- The part joins a robot's first joint to its mounting plate and lets the supply cable in. Datum: centre of the underside, z up.
- Joint, at z 75: a 110 mm spigot, 10 mm long, with a 108.7 mm nose down to 16 mm; outside 125 mm. Sixteen radial M4 countersunk screws 7 mm below the face, a 3 mm pin toward +x, and a cover ring over the screws, 12 mm wide from the face down, whose lower 10 mm sit in a groove.
- Plate: four M8 screws on a 140 mm circle at 45°; 6 mm dowels at y ±70, standing 6 mm high.
- Cable socket on a flat at x −84, z 22: 20 mm tail, two M3 screws 44 mm apart.
- Lid from below: 127 by 1.5 mm, eight M3 button screws (heads 1.65 mm) on 119.5 mm, O-ring of 110 mm bore. Nothing may stand below z 0.
- The cable bundle is tied down inside.
- Load: 217 Nm, tilting or turning. IP54. Yearly need: 1,000.

At 1,000 a year a hollow, flared body with a side port suits gravity die casting in A356 round a sand core, with T6 before machining for the threads.

The flank flares from 125 to 162 mm to reach round the bolt circle. Four scoops, 34 mm wide, let the M8 heads down to a seat at 10.5 mm, so the bolts are short and a key reaches them from above. Tilting over the diagonal puts 217 / 0.14 = 1.6 kN on one of them.

One dowel has a round hole and the other an 8 mm slot that points at it, which takes up the error in their distance. The lid's recess is 3.5 mm deep, since lid and screw heads together need 3.2 mm.

The core tapers from 108 to 104 mm. It leaves a lug with a 5 mm eye at the port's height, for the cable tie. The top is bored with the stepped socket, its ring groove, countersinks and pin slot.

The part in CadQuery (millimetres):

```python
"""Foot."""

import math
import cadquery as cq

SHOULDER_HEIGHT = 147
PITCH = {2: 0.4, 2.5: 0.45, 3: 0.5, 4: 0.7, 5: 0.8, 6: 1, 8: 1.25}
TAP_DRILL = {2: 1.6, 2.5: 2.05, 3: 2.5, 4: 3.3, 5: 4.2, 6: 5, 8: 6.8}
CLEAR = {2: 2.4, 2.5: 2.9, 3: 3.4, 4: 4.5, 5: 5.5, 6: 6.6, 8: 9}
SUNK_HEAD = {3: (6.72, 2), 4: (8.96, 2.5)}  # ISO 10642: head, key
RUN_OUT = 3  # pitches drilled past a blind thread
EDGE = 0.3
DOWEL_FIT = 0.02


class Seam:
    """A stepped, finely turned spigot in a bored H7 socket. A pin clocks it, and radial screws under a blue ring clamp it."""

    def __init__(self, d, spigot, fit, band, screw, screw_z):
        self.d = d
        self.spigot = spigot
        self.fit = fit
        self.band = band
        self.screw = screw
        self.screw_z = screw_z

    @property
    def rebate_r(self): return self.d / 2 - REBATE
    @property
    def band_span(self): return -self.screw_z - self.band / 2, -self.screw_z + self.band / 2
    @property
    def nose_r(self): return self.spigot / 2 - NOSE_STEP
    @property
    def groove_z(self): return self.fit + NOSE_LAND + GROOVE_WIDTH / 2
    @property
    def depth(self): return self.groove_z + GROOVE_WIDTH / 2 + GROOVE_LAND
    @property
    def socket_depth(self): return self.depth + END_ROOM


LARGE_SEAM = Seam(d=125, spigot=110, fit=10, band=10, screw=4, screw_z=7)
SEAM_SCREWS, SINK = 16, 0.15
END_ROOM = 0.5
SEAM_PIN = 3
SEAM_PIN_OUT = 2.5
PIN_SLOT_DEPTH = 5
NOSE_STEP, NOSE_ANGLE, NOSE_LAND = 0.6, 20, 2.5
NOSE_CONE = NOSE_STEP / math.tan(math.radians(NOSE_ANGLE))
REBATE = 0.5
CORD = 1.5
GROOVE_WIDTH, GROOVE_DEPTH, GROOVE_LAND = 2, 1.15, 1.5


class Size:
    """The joint on top of the foot, in its own frame: z runs along its axis from the output to the cap, x along its side branch; the origin is where they cross."""

    def __init__(self, seam, mouth):
        self.seam = seam
        self.mouth = mouth

    @property
    def r(self): return self.seam.d / 2


LARGE = Size(LARGE_SEAM, mouth=72)
FOOT_D, FOOT_RIM, FOOT_BELLY = 162, 8, (67.5, 33)
FOOT_HEIGHT = SHOULDER_HEIGHT - LARGE.mouth
FOOT_CIRCLE, FOOT_BOLT, FOOT_SEAT, FOOT_SPOT = 140, 8, 10.5, 13.5
SCOOP_WIDTH, SCOOP_R, SCOOP_Z = 34, 63.15, 11
FOOT_DOWEL, FOOT_DOWEL_DEPTH, FOOT_DOWEL_SLOT = 6, 6.5, 8  # one dowel stands in a hole and the other in a slot
FOOT_ROOM = (104, 108)
FOOT_LUG, FOOT_LUG_Y, FOOT_LUG_HOLE = (14, 18, 6), 40, 5  # the bus is tied to it
LID_D = 127
LID_RECESS = 3.5
LID_CIRCLE = 119.5
LID_SCREWS = 8
LID_RING = 110
PORT_X, PORT_Z, PORT_WIDTH, PORT_HEIGHT, PORT_HOLE, PORT_SCREWS = 84, 22, 56, 42, 22, 44
LID_THREAD = 7.5
PORT_THREAD = 8


def polar(r, angle):
    return r * math.cos(math.radians(angle)), r * math.sin(math.radians(angle))


def on_circle(d, count, start=0):
    return [polar(d / 2, start + 360 * k / count) for k in range(count)]


def at_height(points, z):
    return cq.Workplane("XY", origin=(0, 0, z)).pushPoints(points)


def drill(body, places, d, depth):
    return body.cut(places.circle(d / 2).extrude(depth))


def tap(body, places, d, depth):
    body = drill(body, places, d, depth)
    return drill(body, places, TAP_DRILL[d], depth + RUN_OUT * PITCH[d])


FOOT_BOLTS = on_circle(FOOT_CIRCLE, 4, 45)
FOOT_DOWELS = on_circle(FOOT_CIRCLE, 2, 90)
FOOT_LUG_EYE = [(0, FOOT_LUG_Y + FOOT_LUG[2])]
LID_HOLES = on_circle(LID_CIRCLE, LID_SCREWS, 180 / LID_SCREWS)
PORT_HOLES = on_circle(PORT_SCREWS, 2)


def port_face():
    """A workplane on the port's face, looking into the foot."""
    return cq.Workplane("YZ", origin=(-PORT_X, 0, PORT_Z))


def socket_outline(seam):
    """From the mouth, over the cone, to the floor."""
    r, cone_z = seam.spigot / 2, -seam.fit - END_ROOM
    return [(r + EDGE, 0), (r, -EDGE), (r, cone_z), (seam.nose_r, cone_z - NOSE_CONE), (seam.nose_r, -seam.socket_depth)]


def cut_socket(body, seam, z):
    """The stepped bore, the groove for the blue ring, the pin's slot and the countersunk holes."""
    r = seam.spigot / 2
    bore = (
        cq.Workplane("XZ", origin=(0, 0, z))
        .polyline([(0, 0), *socket_outline(seam), (0, -seam.socket_depth)]).close()
        .revolve(360, (0, 0, 0), (0, 1, 0))
    )
    low, high = seam.band_span
    band = (
        cq.Workplane("XY", origin=(0, 0, z + low))
        .circle(seam.d / 2 + 4).circle(seam.rebate_r)
        .extrude(high - low)
    )
    slot = (
        cq.Workplane("XY", origin=(r, 0, z))
        .slot2D(2 * SEAM_PIN_OUT + SEAM_PIN + DOWEL_FIT, SEAM_PIN + DOWEL_FIT)
        .extrude(-PIN_SLOT_DEPTH)
    )
    body = body.cut(bore).cut(band).cut(slot)

    head, hole = SUNK_HEAD[seam.screw][0] / 2 + SINK, CLEAR[seam.screw] / 2
    deep = r - seam.rebate_r - 1
    countersunk = (
        cq.Workplane("XZ", origin=(seam.rebate_r, 0, z - seam.screw_z))
        .polyline([(deep, 0), (deep, hole), (hole - head, hole), (0.05, head + 0.05), (0.05, 0)]).close()
        .revolve(360, (0, 0, 0), (1, 0, 0))
    )
    for k in range(SEAM_SCREWS):
        body = body.cut(countersunk.rotate((0, 0, 0), (0, 0, 1), 360 * (k + 0.5) / SEAM_SCREWS))
    return body


def foot_skin():
    neck, rim = (LARGE.r + 0.4, FOOT_HEIGHT + LARGE_SEAM.band_span[0] - 1), (FOOT_D / 2 - 0.4, FOOT_RIM)
    skin = (
        cq.Workplane("XZ")
        .moveTo(*neck)
        .lineTo(LARGE.r, FOOT_HEIGHT)
        .lineTo(0, FOOT_HEIGHT)
        .lineTo(0, 0)
        .lineTo(FOOT_D / 2, 0)
        .lineTo(*rim)
        .threePointArc(FOOT_BELLY, neck)
        .close()
        .revolve(360, (0, 0, 0), (0, 1, 0))
    )
    port = (
        cq.Workplane("XY", origin=(-PORT_X + 18, 0, 0))
        .placeSketch(cq.Sketch().rect(42, PORT_WIDTH + 3).vertices().fillet(4))
        .extrude(PORT_HEIGHT, taper=2)
    )
    scoop = cq.Solid.makeCone(
        SCOOP_WIDTH / 2, SCOOP_WIDTH / 2 + FOOT_HEIGHT * math.tan(math.radians(1)), FOOT_HEIGHT)
    scoops = (
        cq.Workplane("XY", origin=(0, 0, SCOOP_Z))
        .polarArray(SCOOP_R + SCOOP_WIDTH / 2, 45, 360, 4)
        .eachpoint(lambda place: scoop.moved(place), True)
    )
    return skin.union(port).cut(scoops)


def foot_room():
    room = cq.Workplane(obj=cq.Solid.makeCone(FOOT_ROOM[1] / 2, FOOT_ROOM[0] / 2, FOOT_HEIGHT))
    lug = (
        cq.Workplane("XY", origin=(0, FOOT_LUG_Y + FOOT_LUG[1] / 2, PORT_Z))
        .box(*FOOT_LUG)
        .edges("|Z").fillet(4)
    )
    return room.cut(lug)


part = foot_skin().cut(port_face().rect(200, 200).extrude(-10))
part = part.cut(foot_room())
part = drill(part, at_height(FOOT_LUG_EYE, PORT_Z - FOOT_LUG[2] / 2), FOOT_LUG_HOLE, FOOT_LUG[2])
part = cut_socket(part, LARGE_SEAM, FOOT_HEIGHT)
part = drill(part, at_height([(0, 0)], 0), LID_D + 2 * EDGE, LID_RECESS)
part = drill(part, at_height([(0, 0)], LID_RECESS), LID_RING + 2 * CORD, GROOVE_DEPTH)
part = tap(part, at_height(LID_HOLES, LID_RECESS), 3, LID_THREAD)
part = drill(part, at_height(FOOT_DOWELS[:1], 0), FOOT_DOWEL, FOOT_DOWEL_DEPTH)
part = part.cut(
    at_height(FOOT_DOWELS[1:], 0)
    .slot2D(FOOT_DOWEL_SLOT + DOWEL_FIT, FOOT_DOWEL + DOWEL_FIT, 90)
    .extrude(FOOT_DOWEL_DEPTH)
)
part = drill(part, at_height(FOOT_BOLTS, FOOT_SEAT), FOOT_SPOT, SCOOP_Z - FOOT_SEAT)
part = drill(part, at_height(FOOT_BOLTS, 0), CLEAR[FOOT_BOLT], SCOOP_Z)
part = drill(part, port_face(), PORT_HOLE, PORT_X / 2)
part = tap(part, port_face().pushPoints(PORT_HOLES), 3, PORT_THREAD)

result = part
```
